Inside the arm of a fraction collector, a flat cable 7 mm wide and 0.8 thick rolls on edge in a moving loop, and its standing leg needs a back, a grip and a support. Measure x from the left edge of the machine's base, y from the plane 0.2 mm ahead of the arm cover's rear wall (forward is negative), and z from the arm chassis' underside. The leg lies at z -18.5 to -11.5 and must be held up to x 172; the bend's centre travels from x 183.5 to 273.5. The chassis has M2 threads at x 109, 177 and 282, y -4. A switch fills x 81 to 99, y -7 to -1, down to z -9. The moving carriage passes below z -20, and ahead of y -6.8 above that; only its home flag reaches back to y -3.6, between z -13 and -6. 800 a year are needed, for rooms cold enough to form dew.

The room behind the carriage is narrow, so the track is a strip of 0.6 mm steel, laser cut, bent and zinc plated against dew. Its back runs from x 82 to 286, behind the standing leg.

Up to x 172 the lower edge is folded into a hem with a gap of 0.7 mm. It squeezes the 0.8 mm cable by 0.1 and so holds it without a separate clamp. The hem ends 11.5 mm before the nearest bend, which leaves straight cable at the grip.

From x 182 to 277 the lower edge turns forward as a lip 5.8 mm deep, which carries the free cable. The lip stays 1 mm behind the carriage's upper part and 0.9 mm above its lower part.

The upper flange, 6.8 mm wide, takes the three M2 screws. It starts at x 102, because the switch ends at 99; only the thin back passes behind the switch.

The part in build123d (millimetres):

```python
"""Cable track. Origin: where its back meets the chassis' underside."""

import math
from build123d import *

UP = (0, 0, 1)
LEFT = (-1, 0, 0)
RIGHT = (1, 0, 0)
FRONT = (0, -1, 0)
UNDER = (Align.CENTER, Align.CENTER, Align.MAX)
FLAT_T = 0.8
ARM_Y = (82, 136)
ARM_Z = (271, 305)
SHEET_T = 1.5  # thickness of the arm cover
CHASSIS_W = 50
CHASSIS_T = 10
CHASSIS_Y = (ARM_Y[1] - SHEET_T - CHASSIS_W, ARM_Y[1] - SHEET_T)
CHASSIS_Z = ARM_Z[1] - SHEET_T - CHASSIS_T
X_SWITCH = (90, 130.3)
X_LOOP_Z = (275, 282)
TRACK_T, TRACK_X, TRACK_Y = 0.6, (82, 286), (127.5, CHASSIS_Y[1] - 0.2)  # the track backs the loop's fixed leg
TRACK_HEM_X, TRACK_HEM, TRACK_LIP_X, TRACK_LIP, TRACK_FLANGE_X = 172, FLAT_T - 0.1, (182, 277), 5.8, 102  # its hem grips the cable, and its lip carries it
TRACK_SCREWS = [(x, X_SWITCH[1]) for x in (109, 177, 282)]


def aim(point, way, across=None):
    """A place whose z points along way."""
    return Location(Plane(point, x_dir=across, z_dir=way))


def block(xs, ys, zs, mode=Mode.ADD):
    with Locations((sum(xs) / 2, sum(ys) / 2, sum(zs) / 2)):
        Box(abs(xs[1] - xs[0]), abs(ys[1] - ys[0]), abs(zs[1] - zs[0]), mode=mode)


def bore(points, way, d, depth):
    """Holes in a face that looks along way."""
    with Locations(*[aim(p, way) for p in points]):
        Cylinder(d / 2, depth, align=UNDER, mode=Mode.SUBTRACT)


def patch(xs, ys, radius=0, mode=Mode.ADD):
    with Locations((sum(xs) / 2, sum(ys) / 2)):
        if radius:
            RectangleRounded(abs(xs[1] - xs[0]), abs(ys[1] - ys[0]), radius, mode=mode)
        else:
            Rectangle(abs(xs[1] - xs[0]), abs(ys[1] - ys[0]), mode=mode)


def outline(*points, mode=Mode.ADD):
    """A polygon, turned so that it faces the sketch's way."""
    turn = sum(a[0] * b[1] - b[0] * a[1] for a, b in zip(points, points[1:] + points[:1]))
    Polygon(*(points if turn > 0 else points[::-1]), align=None, mode=mode)


def corners(sketch, *points):
    return [min(sketch.vertices(), key=lambda v: math.dist((v.X, v.Y), p)) for p in points]


def bent_angle(a, b, t, r):
    """Section of a bent sheet: legs a along x and b along y, the outer corner at the origin."""
    with BuildSketch() as section:
        outline((0, 0), (a, 0), (a, t), (t, t), (t, b), (0, b))
        fillet(corners(section, (t, t)), r)
        fillet(corners(section, (0, 0)), r + t)
    return section.sketch


t, (x0, x1), low = TRACK_T, TRACK_X, X_LOOP_Z[0] - TRACK_T - CHASSIS_Z
hem, relief = TRACK_HEM / 2 + t, 3 * t
with BuildPart() as track:
    block((x0, x1), (-t, 0), (low + relief, -relief))
    with BuildSketch(Plane((TRACK_FLANGE_X, 0, 0), x_dir=FRONT, z_dir=RIGHT)):  # flange under the chassis
        add(bent_angle(TRACK_Y[1] - TRACK_Y[0], 2 * relief, t, t))
    extrude(amount=x1 - TRACK_FLANGE_X)
    with BuildSketch(Plane((TRACK_LIP_X[1], 0, low), x_dir=FRONT, z_dir=LEFT)):  # lip
        add(bent_angle(TRACK_LIP, 2 * relief, t, t))
    extrude(amount=TRACK_LIP_X[1] - TRACK_LIP_X[0])
    with BuildSketch(Plane((TRACK_HEM_X, 0, low), x_dir=FRONT, z_dir=LEFT)):  # hem
        with Locations((hem, 10)):
            SlotOverall(20, 2 * hem, rotation=90)
            SlotOverall(20 - 2 * t, TRACK_HEM, rotation=90, mode=Mode.SUBTRACT)
        patch((0, 2 * hem), (0, X_LOOP_Z[1] - X_LOOP_Z[0] + t), mode=Mode.INTERSECT)
    extrude(amount=TRACK_HEM_X - x0)
    bore([(x, y - TRACK_Y[1], 0) for x, y in TRACK_SCREWS], UP, 2.2, t)

result = track.part
```
